The bellows is the light-tight wall of an adjustable lens shade. It joins two flat aluminium frames, square and centred on the lens axis, to which it is cemented. The rear one is 87.5 mm outside with a 68.5 mm opening; the front one is 117 mm outside with a 101 mm opening. The outer corners of both are cut off at 45°, 6.5 mm along each side. The ends must stay within these outlines, and must not narrow the front opening.

The faces of the two frames move between 23 and 85.3 mm apart. Design the shape for 83 mm. The slide stops the movement at both ends, so the bellows must neither go taut nor be crushed. It should add little to a hand push of about 4 N.

Inside it must be matt black and throw no light back onto the lens. It is used outdoors. We need 3,000 a year.

A pleated wall folds small and its ridges act as baffles. I use one ply of 0.25 mm black coated cloth, matt inside, pleated on a form. Plain cloth would sag between folds, so 64 strips of resin, 0.15 mm thick, stiffen the flanks. They lie on the inside and cover about three quarters of it, so the resin must be matt black like the cloth. They stop short of each fold and leave 1.4 mm of bare cloth as the hinge, which keeps the bending force low.

Eight pleats, 6.2 mm deep, give about 129 mm of wall along the folds. That is well over 85.3 mm, so it never goes taut. Closed, each of the 16 flanks has 23/16 = 1.4 mm for its 0.4 mm thickness.

Ridges on the sides meet valleys at top and bottom, which lets the corners fold. Over the ridges it measures 115.5 mm in front and 86.5 mm behind, inside both frames. Flat margins about 6.8 mm wide take the cement, and the front one leaves 101.9 mm open.

The part in CadQuery (millimetres):

```python
"""Bellows."""

from math import hypot
import cadquery as cq

SPAN = 86  # from the back of the plate that carries the rear frame to the back of the plate that carries the front one
REAR_T = 2  # thickness of the plate that carries the rear frame
PLEATS, FOLD, CREASE = 8, 6.2, 0.5
CONE_FRONT, CONE_REAR = 115.5, 86.5  # over the ridges
CLOTH, STIFFENER, HINGE_W, SOFT_CORNER = 0.25, 0.15, 1.4, 3  # between the strips the bare cloth is the hinge
END_T = 0.46
BELLOWS_Y = REAR_T + END_T
BELLOWS_L = SPAN - END_T - BELLOWS_Y
SLANT, WALL = hypot(1, 2 * PLEATS * FOLD / BELLOWS_L), CLOTH + STIFFENER
MOUTHS = [size - 2 * (FOLD + WALL * SLANT) for size in (CONE_FRONT, CONE_REAR)]


def cut_rect(x, y, corner):
    """The points of a rectangle with cut corners, from its half width and half height."""
    a, b = x - corner, y - corner
    return [(x, -b), (x, b), (a, y), (-a, y), (-x, b), (-x, -b), (-a, -y), (a, -y)]


def folds(depth, phase=0):
    """Half width, half height and Z of each fold, so deep in the wall. Ridges of the sides meet valleys of top and bottom, which folds the corners."""
    rows = []
    for k in range(2 * PLEATS + 1):
        part, valley = k / (2 * PLEATS), (k + phase) % 2
        half = (CONE_FRONT + (CONE_REAR - CONE_FRONT) * part) / 2 - depth * SLANT
        rows.append((half - FOLD * valley, half - FOLD * (1 - valley), WALL + (BELLOWS_L - 2 * WALL) * part))
    return rows


def pleated(depth):
    """The pleated cone, large end down."""
    corner = CREASE + (WALL - depth) * SLANT
    wires = [
        cq.Wire.makePolygon([cq.Vector(px, py, z) for px, py in cut_rect(x, y, corner)], close=True)
        for x, y, z in folds(depth)
    ]
    return cq.Workplane(obj=cq.Solid.makeLoft(wires, True))


def strips(phase):
    """The plane and the outline of each stiff strip of one wall."""
    rows = folds(CLOTH / 2, phase)
    for (x0, y0, z0), (x1, y1, z1) in zip(rows, rows[1:]):
        run = cq.Vector(x1 - x0, 0, z1 - z0)
        half = [(HINGE_W / 2, y0 - SOFT_CORNER), (run.Length - HINGE_W / 2, y1 - SOFT_CORNER)]
        plane = cq.Plane(origin=(x0, 0, z0), xDir=run, normal=run.cross(cq.Vector(0, 1, 0)))
        yield plane, [*((x, -y) for x, y in half), *half[::-1]]


bellows = pleated(0).cut(pleated(CLOTH))

stiffeners = cq.Workplane()
for wall in range(4):
    for plane, outline in strips(wall % 2):
        strip = cq.Workplane(plane).polyline(outline).close().extrude(CLOTH / 2 + STIFFENER)
        stiffeners.add(strip.rotate((0, 0, 0), (0, 0, 1), 90 * wall))
bellows = bellows.union(stiffeners)

for size, mouth, z in zip((CONE_FRONT, CONE_REAR), MOUTHS, (0, BELLOWS_L - WALL)):  # flat margins for the cement
    margin = (
        cq.Workplane("XY", origin=(0, 0, z))
        .rect(mouth, mouth)
        .polyline(cut_rect(size / 2, size / 2, FOLD))
        .close()
        .extrude(WALL)
    )
    bellows = bellows.union(margin)

result = bellows
```
